A small pump on the floor of a disinfectant tank feeds a chamber on top of the tank. This part links the two, one per robot and 200 a year.

The datum is the upper face of the chamber's floor, a 12 mm polypropylene plate with a 12.4 mm hole. The pump's socket takes a 12 mm pipe with a light press. It is 15 deep, and its mouth lies 290 below the datum. The tank is moulded loosely, so the pump may end up 3 higher or lower and must still stand on the tank's floor.

The pump gives up to 4 L/min. When it stops, the chamber has to drain back the same way, so nothing may stand above the plate. The joint at the plate must be tight for good. The liquid is a peroxide solution.

Polypropylene pipe resists peroxide and can be welded to the polypropylene plate, so no seal is needed there. Plain stock of 12 mm with a 2 mm wall fits the pump's socket, and sawing is the only work.

The 8 mm bore has 50 mm² of area. At 4 L/min the liquid runs at 1.3 m/s and loses about 10 mbar over the pipe's length.

The length is 301.85 mm. With the upper end flush with the plate, the chamber drains to that face. The lower end then sits 12 deep in the socket, with 3 left below it. The pump can sit higher by those 3, or lower by 3 and keep 9 of grip. Its weight doesn't draw it down against the press, so it is put on only 9 deep. The tank's floor then pushes it up the pipe as the chamber is lowered into place.

The part in CadQuery (millimetres):

```python
"""Feed pipe. z = 0 is its lower end, in the pump; its upper end, at z = 301.85, lies at the brief's datum."""

import cadquery as cq

BOND = 0.15  # here only the gap drawn under the pump, which stands loose on the tank's floor
TANK_PLATE_TOP = 375
TRAY_T = 2
RUNNER = (20, 12, 280)
TANK_H = 350
TANK_T = 4
TRAY_Z = TANK_PLATE_TOP + 0.1  # a formed floor comes out so much over its size
TRAY_FLOOR = TRAY_Z + TRAY_T
TANK_Z = TRAY_FLOOR + RUNNER[1]
TANK_TOP = TANK_Z + TANK_H
GASKET_T = 3
GASKET_SQUEEZE = 1
FEED_D = 12
PIPE_WALL = 2
PUMP_H = 70
CHAMBER_T = 12
TANK_STOP = GASKET_T - GASKET_SQUEEZE
CHAMBER_Z = TANK_TOP + TANK_STOP
CHAMBER_FLOOR = CHAMBER_Z + CHAMBER_T


def tube(outer, wall, length):
    return cq.Workplane("XY").circle(outer / 2).circle(outer / 2 - wall).extrude(length)


PUMP_Z = TANK_Z + TANK_T + BOND
PUMP_ENTRY = 12
FEED_Z = PUMP_Z + PUMP_H - PUMP_ENTRY
FEED_L = CHAMBER_FLOOR - FEED_Z  # ends flush, so that the chamber drains back through the pump when that stops


def make_feed_pipe():
    return tube(FEED_D, PIPE_WALL, FEED_L)


result = make_feed_pipe()
```
